- Ties a gear frame to one sloping flank of a cradle. It passes on 1.4 N·m about Y, in both directions.
- Datum: tilt axis Y and shaft axis X, crossing; Z is up.
- Frame: flat side at X 38, 60 mm long, with M3 threads at Y ±20, Z −2. A ledge 5 mm wide overhangs at Z 21.5. An 8 mm shaft end stands out 3 mm at the centre and must be kept from sliding out.
- The frame is set up to 0.7 mm up or down before its screws are tightened.
- Flank: rises at 30°, tangent to a 45 mm radius about Y. It has an M4 thread 100 mm up the slope from the tangent point, and ribs 60.8 mm apart.
- A shouldered washer goes under the M4 head: spigot 7.8 x 6 mm, flange 17 mm.
- Five thin leads must cross between frame and flank.
- The M3 screws are tightened from outside, along X.
- Quantity: 20 a year.

Frame and flank meet at an angle, so the wing is a triangle: a 5 mm root on the frame, a 10 mm foot along the flank and an 8.5 mm strut at 28° between them. The opening, 29 mm high at the root, lets the leads through.

It is printed in PETG on its side, so strut and foot run along the layers. At 60 mm wide it fits between the ribs with 0.4 mm at each side. The torque pulls on the M4 screw with 1.4 N·m / 100 mm = 14 N.

The root's screw holes are slots with 0.7 mm of travel each way, and its top stays 0.7 mm under the ledge. A blind slot, 3.3 mm deep, follows the shaft end up and down and shuts it in.

Holes of 6.2 mm run along X for the M3 heads and their key. The washer's recess has 0.8 mm of play to take up print scatter.

The part in build123d (millimetres):

```python
"""Wing."""

from math import cos, radians, tan
from build123d import *

ON_FACE = (Align.CENTER, Align.CENTER, Align.MIN)
UNDER_FACE = (Align.CENTER, Align.CENTER, Align.MAX)
LEAD = 0.4  # lead-in on bores
CLEAR = {2.5: 2.9, 3: 3.4, 4: 4.5}  # clearance holes by screw size
KEEL_R, FLANK, FLANK_T = 50, 30, 5
INNER_R = KEEL_R - FLANK_T
SHAFT_D = 8
SHAFT_L = 82
FRAME_HALF = 38
FRAME_L = 60
FRAME_FLOAT = 0.7  # the frame's travel up or down from its middle place, until its screws are tightened
EAR_Z = 21.5
ROOT_T, FOOT_T, WING_TIP_Z = 5, 10, 34.5
WING_LAND = 1  # blunts the foot's sharp ends
STRUT_X, STRUT_ANGLE, STRUT_T = 77.5, 28, 8.5
ROOT_SCREW_Y = 20
ROOT_SCREW_Z = -2
ACCESS_D = 6.2
WING_SCREW_UP = 100
WASHER_SPIGOT_D, WASHER_SPIGOT_L, WING_PLAY = 7.8, 6, 0.8
RIB_PLAY = 0.4


def slope_z(x, radius):
    """Height at x of the flank that touches a circle about the tilt axis."""
    return x * tan(radians(FLANK)) - radius / cos(radians(FLANK))


def slope_x(z, radius):
    return (z + radius / cos(radians(FLANK))) / tan(radians(FLANK))


def bore(d, depth, lead=LEAD):
    """A hole down from z = 0, with a lead-in."""
    with BuildPart(mode=Mode.PRIVATE) as hole:
        Cylinder(d / 2, depth, align=UNDER_FACE)
        Cone(d / 2, d / 2 + lead, lead, align=UNDER_FACE)
    return hole.part


HALF_TURN = Rot(0, 0, 180)
PAIR = [Location(), HALF_TURN]
TO_X = Rot(0, 90, 0)
RIGHT_FLANK, LEFT_FLANK = FLANKS = [half * Rot(0, -FLANK, 0) * Pos(0, 0, -INNER_R) for half in PAIR]
WING_SEATS = [flank * Pos(WING_SCREW_UP, 0) for flank in FLANKS]
ROOT_SEATS = [half * Pos(FRAME_HALF, j * ROOT_SCREW_Y, ROOT_SCREW_Z) * TO_X for half in PAIR for j in (-1, 1)]
ROOT_X = FRAME_HALF + ROOT_T
STRUT_Z = slope_z(STRUT_X, INNER_R - FOOT_T)
SHOULDER_Z = STRUT_Z + (STRUT_X - ROOT_X) * tan(radians(STRUT_ANGLE))

upper, rise = INNER_R - FOOT_T, tan(radians(STRUT_ANGLE))
under = SHOULDER_Z - STRUT_T / cos(radians(STRUT_ANGLE))
apex = ROOT_X + (under - slope_z(ROOT_X, upper)) / (rise + tan(radians(FLANK)))
step_x, step_z = ROOT_X + RIB_PLAY, EAR_Z - FRAME_FLOAT
heel_z, tip_x = slope_z(FRAME_HALF + WING_LAND, INNER_R), slope_x(WING_TIP_Z - WING_LAND, INNER_R)
with BuildPart() as wing:
    with BuildSketch(Plane.XZ):
        Polygon((FRAME_HALF, heel_z), (slope_x(heel_z, INNER_R), heel_z), (tip_x, WING_TIP_Z - WING_LAND), (tip_x, WING_TIP_Z), (slope_x(WING_TIP_Z, upper), WING_TIP_Z), (STRUT_X, STRUT_Z),
                (step_x, SHOULDER_Z - RIB_PLAY * rise), (step_x, step_z), (FRAME_HALF, step_z), align=None)
        Polygon((ROOT_X, slope_z(ROOT_X, upper)), (apex, slope_z(apex, upper)), (ROOT_X, under), align=None, mode=Mode.SUBTRACT)
    extrude(amount=FRAME_L / 2, both=True)
    with BuildSketch(Plane.YZ.offset(FRAME_HALF)):  # slides up and down on the planet shaft's end and shuts it in
        SlotCenterToCenter(2 * FRAME_FLOAT, SHAFT_D + 0.2, rotation=90)
    extrude(amount=SHAFT_L / 2 - FRAME_HALF + 0.3, mode=Mode.SUBTRACT)
    with BuildSketch(Plane.YZ.offset(FRAME_HALF)), Locations((0, ROOT_SCREW_Z)), GridLocations(2 * ROOT_SCREW_Y, 0, 2, 1):
        SlotCenterToCenter(2 * FRAME_FLOAT, CLEAR[3], rotation=90)
    extrude(amount=ROOT_T, mode=Mode.SUBTRACT)
    with Locations(*ROOT_SEATS[:2]), Locations((0, 0, ROOT_T)):
        Cylinder(ACCESS_D / 2, STRUT_X, align=ON_FACE, mode=Mode.SUBTRACT)
    with Locations((slope_x(ROOT_SCREW_Z - ACCESS_D / 2, INNER_R), 0, ROOT_SCREW_Z)), GridLocations(0, 2 * ROOT_SCREW_Y, 1, 2):
        Cylinder(ACCESS_D / 2 - WING_LAND, FOOT_T, align=UNDER_FACE, mode=Mode.SUBTRACT)  # blunts the mouths of the hex key's holes under the foot
    with Locations(WING_SEATS[0]):
        Hole((CLEAR[4] + WING_PLAY) / 2, FOOT_T)
        with Locations((0, 0, FOOT_T)):
            add(bore(WASHER_SPIGOT_D + WING_PLAY, WASHER_SPIGOT_L + 0.5), mode=Mode.SUBTRACT)

result = wing.part
```
